- Joins a table's sliding tube to the beam under its top, and passes the lifting screw's thrust into both.
- Datum: underside of the beam, on the tube's axis.
- Beam: 110 mm wide, with 9 mm holes at ±65 mm along it and ±33 mm across. M8 screws enter from above and reach 12 mm below the datum.
- Tube: steel, 64.8 mm outside, 54 mm bore, welded on from below.
- Thrust bearing: 26 mm outside, inside the tube; its upper face bears 9 mm below the datum with 860 N.
- Screw journal: runs in a bush of 14 mm outside diameter and 8 mm length.
- Corner load on the table: 350 N, 650 mm along and 400 mm across.
- At the lowest height a fixed rim is 38.5 mm below the datum; 25 mm must stay free for fingers.
- Indoors, partly visible; 300 a year.

One plate can seat the tube, the bearing and the bush, which keeps them on one axis. It is mild steel, so it welds to the tube; the two are then chromed together. The blank is laser cut and milled. The bush's bore is reamed after welding.

The plate is 160 x 90 x 11 mm, hidden under the beam's width. At 11 mm it leaves 27.5 mm for fingers. A recess of 65 mm, 2 mm deep, centres the tube, and its floor also takes the thrust bearing. The 9 mm left above it holds the 8 mm bush in a 14 mm hole.

The corner load pulls the worst screw with 227,500/260 + 140,000/132 = 1940 N. If half the plate's width carries it, bending at the tube's edge is 1940 x 32.6/(45 x 11²/6) = 70 MPa. The four M8 threads go right through the plate, so no nuts hang below.

The part in CadQuery (millimetres):

```python
"""Flange. Z = 0 is its underside; the datum, the beam's underside, is at z = 11."""

import cadquery as cq

EDGE = 0.5
FLANGE_L, FLANGE_W, FLANGE_T, FLANGE_CORNER, FLANGE_HOLE = 160, 90, 11, 10, 14
BOLT_X, BOLT_Y, REGISTER_D, REGISTER_DEPTH = 65, 33, 65, 2
BOLTS = [(i * BOLT_X, j * BOLT_Y) for i in (-1, 1) for j in (-1, 1)]

register = cq.Workplane("XY").circle(REGISTER_D / 2).extrude(REGISTER_DEPTH)

flange = (
    cq.Workplane("XY")
    .box(FLANGE_L, FLANGE_W, FLANGE_T, centered=(True, True, False))
    .edges("|Z")
    .fillet(FLANGE_CORNER)
    .cut(register)  # its floor seats the tube and the thrust bearing
    .faces(">Z")
    .workplane(origin=(0, 0, FLANGE_T))
    .hole(FLANGE_HOLE)
    .pushPoints(BOLTS)
    .hole(8)  # M8
)

result = (
    flange.faces(">Z")
    .edges("%CIRCLE")
    .filter(lambda e: abs(2 * e.radius() - FLANGE_HOLE) < 0.01)
    .chamfer(EDGE)
)
```
